This piece joins a slider to the bracket of an overhanging robot arm. Datum: x from the middle, y from the front, z 0 on the slider's fins.

Below are two fins, 12 wide, at x ±58, from y 32 to 192. They have M6 threads at y 52, 112 and 172, and 6 mm dowels standing up 8 mm at (−58, 82) and (58, 142). A fixed cover lies at z −8.

The bracket stands at z 24, from y 105 to 220. It takes M8 at (±36, 167) and (±36, 205) and 6 mm dowels at (±62, 200). The arm's underside is at z 27, over y 20 to 105; one screw head at (15, 60) stands down from it to z 24.8. Stay within x ±90.

The arm rolls the piece with 235 N m and, at peak acceleration, yaws it with 370 N m. It moves at 830 mm/s in a dry hall. 300 a year.

Two parallel faces and accurate dowel holes on both sides call for milling, from 6061-T6 plate held on a vacuum chuck. The piece is then anodised.

It is 156 × 220 × 28 mm. The fins sit in grooves 13 mm wide and 4 mm deep. That leaves 4 mm to the cover below and 3 mm to the arm above, but only 0.8 mm under the arm's screw head. The M6 heads are sunk 9 mm, under the top face, with 15 mm of metal beneath them.

Over the slider's dowels go one round hole and one slot 6.02 mm wide. The slot points at the hole, so a small error in the dowels' distance doesn't jam it. The bracket's own dowels are pressed into the top.

A pocket of 88 × 133 mm, 20 mm deep from below, takes out about 0.6 kg. It stops at y 148, ahead of the M8 threads.

The model, in build123d:

```python
"""X table. Here z 0 is its underside, 4 mm below the tops of the fins, where the brief has z 0."""

import math
from collections import namedtuple
from build123d import *

UP = (0, 0, 1)
DOWN = (0, 0, -1)
RIGHT = (1, 0, 0)
LEFT = (-1, 0, 0)
UNDER = (Align.CENTER, Align.CENTER, Align.MAX)
PITCH = {2.5: 0.45, 3: 0.5, 4: 0.7, 5: 0.8, 6: 1, 8: 1.25}
CLEAR = {2.5: 2.9, 3: 3.4, 4: 4.5, 5: 5.5, 6: 6.6, 8: 9}
COUNTERBORE = {3: 6, 4: 7.5, 5: 9, 6: 11}
LEAD_IN = 0.5
TAP_RUN_OUT = 3  # pitches of core hole under a blind thread
REAM_STOCK, REAM_RUN_OUT = 0.2, 1
DOWEL_D, DOWEL_L = 6, 16
DOWEL_SLOT_W, DOWEL_SLOT_RUN = 6.02, 2  # 6 F8 across, for the second dowel of each pair
PROUD = 0.8  # a bearing pair stands out of its seat, so that the retainer clamps the narrowest pair too; its screws are drawn evenly to 0.6 N m
Bearing = namedtuple("Bearing", "bore outside width")
B6000 = Bearing(10, 26, 8)
B6002 = Bearing(15, 32, 9)
B7001 = Bearing(12, 28, 8)
B7002 = Bearing(15, 32, 9)
Servo = namedtuple("Servo", "side length encoder flange pilot circle screw shaft shaft_l plug rotor")
SERVO_400 = Servo(60, 115, 30, 7, 50, 70, 5, 14, 30, 20, 34)
BallScrew = namedtuple("BallScrew", "d lead thread nut_d nut_l flange_d flange_t flats circle bolt fixed tail drive_d")
SCREW_X = BallScrew(20, 40, 1223, 39, 37, 62, 10, 46, 50, 5, B7002, B6002, 12)  # the long leads of X and Y keep these screws under their whirling speed
SCREW_Y = BallScrew(16, 40, 943, 28, 45, 48, 10, 40, 38, 4, B7001, B6000, 10)
LOCK_THREAD_L = 11
DRIVE_END_L = 20
SHAFT_GAP = 3.5
Guide = namedtuple("Guide", "width high waist screw sink top gap block_w block_l steel_l along across")
GUIDE_20 = Guide(20, 17.5, 14.6, 5, 8.5, 30, 4.6, 44, 77.5, 50.5, 36, 32)
GUIDE_15 = Guide(15, 12.5, 11, 4, 5.3, 24, 4.5, 34, 56.8, 39.8, 26, 26)
RAIL_GAP = 10
BUFFER_L = 20
BUFFER_STUD = 8
SENSOR_H = 7
SENSOR_GAP = 1.2
FIN = 12
FIN_OUT = 8
WING = 11
COVER_GAP = 2.5
FIN_SEAT, FIN_SUNK = FIN + 1, 4  # the grooves in table and saddle that the fins stand in
OVERRUN, TRIP = 8, 1  # past each end of the stroke: where the buffer touches, and where the limit sensor switches
STRIP_RIB_H = 13.5
NUT_RECESS = 7
NUT_FLOAT = 0.6
NIPPLE_D = 5
NIPPLE_L = 5
FLAG_T = 1.5
FLAG_DROP = 8.5
FLAG_FOOT = 20
FLAG_SCREWS = 12


class Module:
    def __init__(self, **sizes):
        self.__dict__.update(sizes)
        self.length = self.end - self.start
        self.foot = self.rail + self.guide.width / 2  # the shoulders that locate rails and bearing blocks
        self.deck = self.seat + self.guide.top
        self.gallery = self.deck + WING / 2
        self.wing = self.rail + self.guide.block_w / 2 + (self.grip < WING)  # wider round sunk screws
        self.ribs = self.high - STRIP_RIB_H
        self.tail = self.shoulder + self.screw.thread
        self.stop = self.tail - NUT_RECESS  # the tail block's face
        self.block_l = 2 * self.screw.fixed.width + LOCK_THREAD_L + DRIVE_END_L + SHAFT_GAP + SERVO_400.shaft_l - PROUD
        self.collar = self.shoulder + PROUD  # where the screw bears on its fixed bearings
        self.motor = self.shoulder - self.block_l
        self.first = self.shoulder + BUFFER_L + OVERRUN  # the slider's near face at the start of its stroke
        self.slider = self.first + self.posed
        self.range = [-self.posed - OVERRUN, self.stroke - self.posed + OVERRUN]
        self.rail_l = self.stop - self.shoulder - 2 * RAIL_GAP
        self.middle = (self.shoulder + self.stop) / 2
        self.feet = (self.first_foot, self.block_l - 12)
        self.greasing = self.first + self.stroke + self.slider_l / 2  # the slider's nipples at the end of its stroke
        self.sensors = [self.first - TRIP - FLAG_T, self.first + 60, self.first + self.stroke + TRIP + FLAG_FOOT]  # limit, home, limit


X = Module(name="X", half=90, high=90, corner=14, seam=44, start=8, end=1472, slot=58, stroke=1000, posed=822, cover_screws=33,
           channel=38, floor=10, bed=10, seat=14, step=14, ledge=17, rail=53, axis=48, shoulder=222, slider_l=160, keel=29, block_screw=6, first_foot=12,
           guide=GUIDE_20, screw=SCREW_X, grip=11, fin_screws=(20, 80, 140), fin_dowels=(50, 110), laps=6, nut_turn=0, nut_port=25, greased=(-1, 1))
Y = Module(name="Y", half=56, high=85, corner=6, start=6, end=1040, slot=33, stroke=750, posed=58, cover_screws=13,
           channel=22, floor=22, bed=15, seat=34, step=19, ledge=37, rail=33, axis=51, shoulder=70, slider_l=130, keel=15.5, block_screw=5, first_foot=26,
           guide=GUIDE_15, screw=SCREW_Y, grip=7, fin_screws=(20, 110), fin_dowels=(50, 80), nut_turn=90, nut_port=13.5, greased=(-1,))
Y_FRONT = 1060
Y_BACK = Y_FRONT + Y.high
TABLE_HALF, TABLE_FRONT, TABLE_L, TABLE_T = 78, 1040, 220, 28
TABLE_POCKET = [(-44, 15, 12), (44, 15, 12), (44, 148, 12), (-44, 148, 12)]
TABLE_POCKET_DEEP = 20
TABLE_TOP = X.high + FIN_OUT - FIN_SUNK + TABLE_T
BRACKET_SCREWS, BRACKET_DOWELS = [(x, y) for x in (-36, 36) for y in (62, 100)], [(-62, 95), (62, 95)]
X_AT = Location((0, 0, 0), (0, 0, 90))
TABLE_AT = Pos(0, TABLE_FRONT, TABLE_TOP - TABLE_T)
Holes = namedtuple("Holes", "kind d depth way at through head sink along", defaults=(False, 0, 0, None))  # way: the face's outward normal; along: a slot's direction


def tapped(size, depth, way, at, through=False):
    return Holes("tap", size, depth, way, at, through)


def clearance(size, depth, way, at, sink=0):
    return Holes("drill", CLEAR[size], depth, way, at, True, COUNTERBORE[size] if sink else 0, sink)


def drilled(d, depth, way, at, through=True):
    return Holes("drill", d, depth, way, at, through)


def reamed(d, depth, way, at):
    return Holes("ream", d, depth, way, at)


def dowelled(way, at):
    return reamed(DOWEL_D, DOWEL_L / 2 + 0.5, way, at)


def over_dowels(name, way, at):
    """For two dowels that stand in another piece: a reamed hole, and a slot that points at it and takes up the scatter of their distance."""
    hole, slot = at
    along = tuple((Vector(slot) - Vector(hole)).normalized())
    return {name: dowelled(way, [hole]), f"{name} slot": dowelled(way, [slot])._replace(kind="slot", d=DOWEL_SLOT_W, along=along)}


def opened(d, depth, way, at, through=True):
    return Holes("pocket", d, depth, way, [at], through)


def mouths(holes, lift=0.0):
    """A place at each hole, looking out of it, so far above its mouth."""
    return [Location(Plane(Vector(p) + Vector(holes.way) * lift, z_dir=holes.way)) for p in holes.at]


def cut_dowel_slot(h):
    mouth = Plane(h.at[0], x_dir=h.along, z_dir=-Vector(h.way))
    for width, depth, taper in ((h.d, h.depth, 0), (h.d + 2 * LEAD_IN, 2 * LEAD_IN, 45)):
        with BuildSketch(mouth) as slot:
            SlotCenterToCenter(DOWEL_SLOT_RUN, width)
        extrude(slot.sketch, amount=depth, taper=taper, mode=Mode.SUBTRACT)


def cut_holes(table):
    for h in table.values():
        if h.kind == "slot":
            cut_dowel_slot(h)
            continue
        with Locations(*mouths(h)):
            Cylinder(h.d / 2, h.depth, align=UNDER, mode=Mode.SUBTRACT)
            if h.head:
                Cylinder(h.head / 2, h.sink, align=UNDER, mode=Mode.SUBTRACT)
            if h.kind == "tap" and not h.through:
                Cylinder((h.d - PITCH[h.d]) / 2, h.depth + TAP_RUN_OUT * PITCH[h.d], align=UNDER, mode=Mode.SUBTRACT)
            if h.kind == "ream":
                Cylinder((h.d - REAM_STOCK) / 2, h.depth + REAM_RUN_OUT, align=UNDER, mode=Mode.SUBTRACT)
            if h.kind in ("ream", "bore"):
                Cone(h.d / 2, h.d / 2 + LEAD_IN, LEAD_IN, align=UNDER, mode=Mode.SUBTRACT)


def outline(points):
    """A face through corners (x, y) or (x, y, radius)."""
    turning = sum(a[0] * b[1] - b[0] * a[1] for a, b in zip(points, [*points[1:], points[0]]))
    with BuildSketch() as sketch:
        Polygon(*[p[:2] for p in (points if turning > 0 else points[::-1])], align=None)
        for x, y, radius in [p for p in points if len(p) > 2 and p[2]]:
            fillet(sketch.vertices().sort_by_distance((x, y, 0))[0], radius)
    return sketch.sketch


def prism(points, plane, start, end, mode=Mode.ADD):
    """Extrudes an outline between two heights over a plane."""
    extrude(plane.offset(start) * outline(points), amount=end - start, dir=plane.z_dir, mode=mode)


def block(xs, ys, zs, mode=Mode.ADD):
    with Locations((min(xs), min(ys), min(zs))):
        Box(*[abs(b - a) for a, b in (xs, ys, zs)], align=Align.MIN, mode=mode)


def oblong(x0, x1, y0, y1, radius=0):
    return [(x0, y0, radius), (x1, y0, radius), (x1, y1, radius), (x0, y1, radius)]


def circle_of(d, angles, z=0.0, at=(0, 0)):
    return [(at[0] + d / 2 * math.cos(math.radians(a)), at[1] + d / 2 * math.sin(math.radians(a)), z) for a in angles]


def corners_of(length, width):
    return [(i * length / 2, j * width / 2) for i in (-1, 1) for j in (-1, 1)]


def spot(place, point=(0, 0, 0)):
    return tuple((place * Pos(*point)).position)


NUT_ANGLES = (60, 120, 240, 300)


def galleries(m):
    """Grease runs along these to the carriages and the ball nut; the buffers' studs and a set screw shut their ends."""
    return [(y, m.gallery) for y in (-m.rail, m.rail, m.nut_port)]


def carriages(m):
    return [(m.slider_l / 2 + x, y) for x, y in corners_of(m.slider_l - math.ceil(m.guide.block_l) - 2, 2 * m.rail)]


def slider_holes(m):
    g, top, fin = m.guide, m.ribs - COVER_GAP, m.high + FIN_OUT
    screws = [(x + dx, y + dy) for x, y in carriages(m) for dx, dy in corners_of(g.along, g.across)]
    table = {
        "inner carriage": clearance(g.screw, top - m.deck, UP, [(x, y, top) for x, y in screws if abs(y) < m.rail], top - m.deck - m.grip),
        "outer carriage": clearance(g.screw, WING, UP, [(x, y, m.deck + WING) for x, y in screws if abs(y) > m.rail], WING - m.grip),
        "fin": tapped(6, 13, UP, [(x, s * m.slot, fin) for x in m.fin_screws for s in (-1, 1)]),
        "fin dowel": dowelled(UP, [(x, s * m.slot, fin) for x, s in zip(m.fin_dowels, (1, -1))]),
        "nut seat": opened(m.screw.nut_d + NUT_FLOAT, m.screw.nut_l + 1, RIGHT, (m.slider_l, 0, m.axis), False),
        "nut": tapped(m.screw.bolt, 11.5 if m is X else 7.5, RIGHT, [(m.slider_l, y, m.axis + z) for z, y, _ in circle_of(m.screw.circle, [a + m.nut_turn for a in NUT_ANGLES])]),
        "far buffer": tapped(4, BUFFER_STUD + 1.5, RIGHT, [(m.slider_l, *at) for at in galleries(m)[:2]]),
        "near buffer": tapped(4, BUFFER_STUD + 1.5, LEFT, [(0, *at) for at in galleries(m)[:2]]),
        "gallery plug": tapped(4, 7.5, LEFT, [(0, *galleries(m)[2])]),
        "grease feed": drilled(2.5, WING / 2, DOWN, [(*at, m.deck) for at in carriages(m)]),
        "flag": tapped(3, 8, LEFT, [(0, s * FLAG_SCREWS / 2, flag_height(m)) for s in (-1, 1)]),
    }
    for s, reach in zip((-1, 1), (m.rail, m.nut_port) if m is X else (-1, -1)):  # Y's two drillings meet over the screw, so that it is greased from below
        mouth = [(m.slider_l / 2, s * m.wing, m.gallery)]
        table[f"nipple {s}"] = tapped(NIPPLE_D, NIPPLE_L + 1.5, (0, s, 0), mouth)
        table[f"grease way {s}"] = drilled(NIPPLE_D - PITCH[NIPPLE_D], m.wing - reach, (0, s, 0), mouth, False)
    return table


def flag_height(m):
    return m.bed + SENSOR_H + SENSOR_GAP + FLAG_DROP


def from_fins(m, at, name, place):
    """A slider's fin holes, as the piece at place sees them."""
    return [spot(place.inverse() * at * Pos(m.slider, 0, 0), p) for p in slider_holes(m)[name].at]


TABLE_OUTLINE = oblong(-TABLE_HALF, TABLE_HALF, 0, TABLE_L, 4)
TABLE_HOLES = {
    "slider": clearance(6, TABLE_T - FIN_SUNK, UP, [(x, y, TABLE_T) for x, y, _ in from_fins(X, X_AT, "fin", TABLE_AT)], 9),
    **over_dowels("slider dowel", DOWN, from_fins(X, X_AT, "fin dowel", TABLE_AT)),
    "bracket": tapped(8, 20, UP, [(x, y + Y_BACK - TABLE_FRONT, TABLE_T) for x, y in BRACKET_SCREWS]),
    "bracket dowel": dowelled(UP, [(x, y + Y_BACK - TABLE_FRONT, TABLE_T) for x, y in BRACKET_DOWELS]),
}

with BuildPart() as table:
    prism(TABLE_OUTLINE, Plane.XY, 0, TABLE_T)
    prism(TABLE_POCKET, Plane.XY, 0, TABLE_POCKET_DEEP, Mode.SUBTRACT)
    for s in (-1, 1):
        block([s * X.slot + t * FIN_SEAT / 2 for t in (-1, 1)], (0, TABLE_L), (0, FIN_SUNK), Mode.SUBTRACT)
    cut_holes(TABLE_HOLES)

result = table.part
```
